Design the hand lever of one breaker pole, 17.5 mm wide, that turns 86° on a 2 mm axle. The case closes round it at 6 mm radius for 4.7 mm either side of the pole's middle; from 6.8 mm radius outward the handle is free. A 1.2 mm wire link hooks in 4.5 mm from the axle, 149° round from the handle. A return spring, 5.2 mm outside, sits round the axle on one side, over a 4 mm boss of the case, and pushes on the lever with one leg; spring and boss end 3.1 mm from the pole's middle. A metal channel, 3.6 mm wide inside, joins the handles of two poles and grips them 8.5 mm from the axle. A careless shove may put 90 N on one handle, 12 mm out. It must insulate; 1,000,000 a year.

The lever is touched by hand and linked to live mechanism, so it is moulded in flame-retardant PA6-GF30. Its drum is 11.6 mm across and 9 mm wide, which leaves 0.2 mm all round in the case. The grip widens to 15.6 mm outside the case, inside the 17.5 mm module.

The drum is cored from both faces to a 1.6 mm web, with a hub for the 2.1 mm axle bore and a solid sector round the 1.3 mm link hole. A pocket in one face, down to 3 mm from the middle, takes the ends of the boss and the spring and leaves a wall for the spring's leg.

Grooves on both sides of the grip take the channel's lip on one side and its crimped dents on the other, and leave a 2 mm neck. The stalk behind the neck is only 9 mm wide, and the 0.9 mm ledges beside it twist too easily to help, so only these 9 mm count; there the neck is 1.95 mm on average with its draft. The shove gives 90 x 4.1 / (9 x 1.95² / 6) = 65 MPa, which the glass-filled nylon still bears. A shallow indicator field in the rim needs the mould's only side core.

CAD program (FreeCAD, mm):

```python
"""Toggle. The handle points along -X."""

import FreeCAD as App
import Part
from FreeCAD import Vector
from math import cos, radians, sin, tan


def polar(r, angle, z=0):
    return Vector(r * cos(radians(angle)), r * sin(radians(angle)), z)


RIB = 1.2
DRAFT = 0.6
CHEEK_R = 6.8
DRUM_R = 5.8
DRUM_W = 9
SWING = 86
STALK, GRIP_AT, GRIP_R, GRIP_W, GROOVE_AT, FLAG_W = 4.2, 9.7, 1.7, 15.6, 8.5, 6.4
PIN_D = 2
FIT = 0.1
CRANK_R = 4.5
CRANK_OFF = 12
LINK_D = 1.2
WIRE = 0.4
WIRE_R = 2.4
Z = Vector(0, 0, 1)


def inset(height):
    """How far a drafted wall leans in over a height."""
    return height * tan(radians(DRAFT))


def outline(half, z):
    """A closed wire from the points of its +Y half, mirrored about the X axis."""
    points = [Vector(x, y, z) for x, y in half]
    points += [Vector(x, -y, z) for x, y in reversed(half)]
    return Part.makePolygon(points + points[:1])


def stalk_outline(z):
    t = inset(z)
    return outline([(-GROOVE_AT + 0.6 + t, STALK / 2 - t), (0, STALK / 2 - t)], z)


def grip_outline(z):
    """The grip from the centre of its round end to the cheek, with the grooves."""
    t = inset(z)
    groove_start = -GROOVE_AT - 0.6 - t
    groove_end = -GROOVE_AT + 0.6 + t
    return outline([
        (-GRIP_AT, GRIP_R - t),
        (groove_start, GRIP_R - t),
        (groove_start, 1 - t),
        (groove_end, 1 - t),
        (groove_end, STALK / 2 - t),
        (-CHEEK_R - 0.2 - t, STALK / 2 - t),
    ], z)


off = -SWING / 2

# Upper half of the drum and grip, widest at Z = 0
h = DRUM_W / 2
drum = Part.makeCone(DRUM_R, DRUM_R - inset(h), h)
stalk = Part.makeLoft([stalk_outline(0), stalk_outline(h)], True, True)

h = GRIP_W / 2
grip = Part.makeLoft([grip_outline(0), grip_outline(h)], True, True)
grip_end = Part.makeCone(GRIP_R, GRIP_R - inset(h), h, Vector(-GRIP_AT, 0, 0))
grip_end = grip_end.common(
    Part.makeBox(2 * GRIP_R, 4 * GRIP_R, h, Vector(-GRIP_AT - 2 * GRIP_R, -2 * GRIP_R, 0)))

# Coring, narrowing from the end of the drum down to the web
depth = DRUM_W / 2 - 0.8
t = inset(depth)
floor = Vector(0, 0, 0.8)
coring = Part.makeCone(DRUM_R - RIB - t, DRUM_R - RIB, depth, floor)
boss = Part.makeCone(2.1 + t, 2.1, depth, floor)
top = DRUM_W / 2
sector = Part.Face(Part.makePolygon([
    Vector(0, 0, top), polar(12, off - 50, top), polar(12, off + 50, top), Vector(0, 0, top)]))
sector = sector.extrude(polar(-t / sin(radians(50)), off, -depth))
coring = coring.cut(boss).cut(sector)

half = drum.multiFuse([stalk, grip, grip_end]).removeSplitter().cut(coring)
body = half.fuse(half.mirror(Vector(0, 0, 0), Z)).removeSplitter()

# Spring pocket
depth = DRUM_W / 2 - 3
spring_pocket = Part.makeCylinder(DRUM_R - RIB, depth, Vector(0, 0, -DRUM_W / 2))
spring_seat = Part.makeBox(10, 10, depth, Vector(WIRE_R + WIRE / 2, -5, -DRUM_W / 2))
spring_pocket = spring_pocket.cut(spring_seat.rotated(Vector(0, 0, 0), Z, off))

# Flag
low = -FLAG_W / 2
flag = Part.Face(Part.makePolygon([
    Vector(0, 0, low), polar(8, 92, low), polar(8, 126, low), Vector(0, 0, low)]))
flag = flag.extrude(Vector(0, 0, FLAG_W))
flag = flag.cut(Part.makeCylinder(DRUM_R - 0.15, FLAG_W, Vector(0, 0, low)))

# Pin and link holes
pin_hole = Part.makeCylinder((PIN_D + FIT) / 2, 10, Vector(0, 0, -5))
link_hole = Part.makeCylinder((LINK_D + FIT) / 2, 10, polar(CRANK_R, CRANK_OFF + off, -5))

result = body.cut(spring_pocket).cut(flag).cut(pin_hole).cut(link_hole).removeSplitter()
Part.show(result)
```
